Two hydraulic hoses roll in a flat loop in the 80 mm gap between an AGV's roof and the table that slides above it. Each end of the loop is held by a bought twin clamp, 30 mm wide, 53 mm high and 30 mm deep, with a single M8 × 40 bolt through its centre. The clamp's centre must lie midway in the gap, 40 mm from either surface. One support stands on the roof and an identical one hangs from the table, both on flat steel. The table moves 75 mm each way, so neither may touch the opposite surface. Reckon with 300 N from the hoses. Ten supports a year.

A plain block of plate welded on edge is enough here, and one shape serves both ends because the clamp sits midway. I cut it by laser from 12 mm S235, 40 mm wide and 64 mm high.

The height backs nearly all of the clamp and leaves 16 mm to the surface that slides past. The width gives the 30 mm clamp 5 mm on each side.

The M8 thread goes through the block 40 mm from its foot. After the 30 mm clamp, 10 mm of the bolt is left, which the 12 mm thickness takes as eight turns without the tip standing out.

At the weld, 300 N × 40 mm / 960 mm³ is 12.5 MPa, so the thread sets the thickness and not the load.

The part in CadQuery (millimetres):

```python
"""Hose tab, drawn lying flat: its foot is on y = 0, and its height runs along +Y."""

import cadquery as cq

ROOF_Z = 1628
SKIM = 2  # milled off the seats of a weldment in one clamping, after welding and stress relief
HOSE_TAB = (40, 64, 12)
BOX_FLOOR = 10
SHOE_H = 40
LINING_T = 4
LINING_SINK = 2
SHOE_Z = BOX_FLOOR + LINING_T - LINING_SINK
SLIDE_CAP_T = 20 - SKIM
ROOF_BASE_T = 12 - SKIM
SLIDE_H = SHOE_Z + SHOE_H + SLIDE_CAP_T
TABLE_Z = ROOF_Z + ROOF_BASE_T + SLIDE_H
HOSE_LOOP_Z = (ROOF_Z + TABLE_Z) / 2

wide, high, thick = HOSE_TAB
result = (
    cq.Workplane("XY")
    .box(wide, high, thick, centered=(True, False, False))
    .faces(">Z")
    .workplane(origin=(0, 0, 0))
    .pushPoints([(0, HOSE_LOOP_Z - ROOF_Z)])
    .hole(8)
)
```
